- Guards the outer side of a cable pulley at a wearer's ankle against fingers, trousers and knocks.
- Datum: ankle axis, pulley mid-plane; x fore and aft, z up, depth measured outward. Millimetres.
- Pulley: radius 42.5, 3.25 deep, swinging 40° each way.
- Upright and its fork: 20 wide and 10 deep, from the axis upward; round the axis the fork is 25 across. A fixed hub, 11 across at z 16, reaches depth 10.8.
- Pivot bearing flange: 19 across, to depth 11.3. Bolt head: 10 across, to depth 15.8; it turns with the foot.
- Sheath brackets beside the upright: faces at depth 6.5, with M3 threads at (±21.5, 75). Cables come in from above.
- An inner half meets it at depth 0, held by M2 screws at (±41.2, 28).
- Room: depth 30.
- Dry use, 200 a year.

Most of what lies inside is shallow, but the fork and pivot are not. So the cover is a dish 9.5 mm deep with a raised keyhole-shaped rib, 13.5 mm deep, over the fork and pivot only. That keeps the rest close to the leg.

The outline is a circle of 46.5 mm radius, 2.8 mm clear of the rim inside, tapering up to the brackets. The top is open for cables, and a notch above z 57 lets the upright out.

A small cone round the pivot reaches 15.5 mm. Its 11 mm hole clears the turning bolt head by 0.5 mm all round.

At 200 a year I print it in PA12 powder, face up for the best skin. The wall is 1.2 mm, since mass at the ankle is swung at every step; the rib's sides are 2.5 mm. Bosses reach back to the bracket faces, so the two M3 screws do not bend the wall. Two nubs at the parting plane hold M2 inserts for the inner half.

The part in OpenSCAD (millimetres):

```openscad
// Outer ankle cover. Origin on the ankle axis, in the pulley's mid-plane; depth outward runs toward -y.

$fn = 180;

CLEAR_3 = 3.4;
INSERT_2 = 3;
GAP = 0.3;
TUBE = 20;
BRACKET_W = 13;
BRACKET_RIB = 7;
COVER_R = 46.5;
COVER_TOP_X = 30.5;
COVER_TOP_Z = 86;
COVER_HALF = 9.5;
COVER_NOTCH = [15.5, 57];
COVER_SLIT_Z = 49;
ANKLE_COVER_T = 1.2;
COVER_BLEND = 3.5;
RIB_D = 39;
RIB_W = 26;
RIB_Y = -13.5;
BOSS_D = 18;
BOSS_Y = -15.5;
RIB_BLEND = 1.8;
COVER_SCREWS = [[-21.5, 75], [21.5, 75]];
COVER_NUBS = [[-41.2, 28], [41.2, 28]];
eps = 0.01;

// The modules draw the cover lying down: x across, y up the leg, z outward.

// A box between two x, two y and two z.
module block(xs, ys, zs) {
    translate([xs[0], ys[0], zs[0]])
        cube([xs[1] - xs[0], ys[1] - ys[0], zs[1] - zs[0]]);
}

module boss(at, z, d, length) {
    translate([at[0], at[1], z]) cylinder(d = d, h = length);
}

// A disc with its outward rim rounded.
module rounded_disc(r, h, blend) {
    rotate_extrude()
        polygon(concat(
            [[0, 0], [r, 0]],
            [for (a = [0:5:90]) [r - blend + blend * cos(a), h - blend + blend * sin(a)]],
            [[0, h]]
        ));
}

module keyhole(d, width, top) {
    circle(d = d);
    translate([-width / 2, 0]) square([width, top]);
}

module rounded_keyhole(d, width, top, h, blend) {
    rounded_disc(d / 2, h, blend);
    hull()
        for (a = [0:5:90]) {
            inset = blend * (1 - cos(a));
            translate([inset - width / 2, 0, 0])
                cube([width - 2 * inset, top - inset, h - blend + blend * sin(a)]);
        }
}

// The ankle cover's outline: a circle round the pulley, tapering up to the bracket.
module cover_dish(inset, below = 0) {
    angle = atan2(COVER_TOP_X, COVER_TOP_Z) + acos(COVER_R / norm([COVER_TOP_X, COVER_TOP_Z]));
    r = COVER_R - inset;
    h = COVER_HALF - inset + below;
    translate([0, 0, -below])
        hull() {
            rounded_disc(r, h, COVER_BLEND - inset);
            translate([0, COVER_TOP_Z, 0])
                rounded_disc(r - COVER_TOP_Z * cos(angle), h, COVER_BLEND - inset);
        }
}

// The dished half on one side of the pulley's plane.
module cover_half() {
    top = COVER_TOP_Z - GAP;
    difference() {
        cover_dish(0);
        cover_dish(ANKLE_COVER_T, eps);
        block([-COVER_R, COVER_R], [top, top + COVER_R], [-eps, COVER_HALF + eps]);
        block([-COVER_NOTCH[0], COVER_NOTCH[0]], [COVER_NOTCH[1], top + eps], [-TUBE, TUBE]);
    }
    for (p = COVER_NUBS) boss(p, 0, 7.4, 6);
}

rotate([90, 0, 0])
difference() {
    union() {
        cover_half();
        translate([0, 0, COVER_HALF - eps])
            rounded_keyhole(RIB_D, RIB_W, COVER_NOTCH[1], -RIB_Y - COVER_HALF + eps, RIB_BLEND);
        translate([0, 0, -RIB_Y - eps])
            cylinder(r1 = BOSS_D / 2 + 1, r2 = BOSS_D / 2 - 1.5, h = RIB_Y - BOSS_Y + eps);
        for (p = COVER_SCREWS)
            boss(p, BRACKET_W / 2, BRACKET_RIB, COVER_HALF - BRACKET_W / 2);
    }
    translate([0, 0, -eps])
        linear_extrude(-RIB_Y - ANKLE_COVER_T + eps)
            keyhole(RIB_D - 5, RIB_W - 5, COVER_NOTCH[1] - 2.5);
    block([-TUBE / 2 - GAP, TUBE / 2 + GAP], [0, COVER_TOP_Z], [-eps, TUBE / 2 + GAP]);
    boss([0, 0], -eps, 11, TUBE);
    for (x = [-42, 28])
        block([x, x + 14], [COVER_SLIT_Z - 1.2, COVER_SLIT_Z + 1.2], [4, TUBE]);
    for (p = COVER_SCREWS) boss(p, -eps, CLEAR_3, TUBE);
    for (p = COVER_NUBS) boss(p, -eps, INSERT_2, 4.8 + eps);
}
```
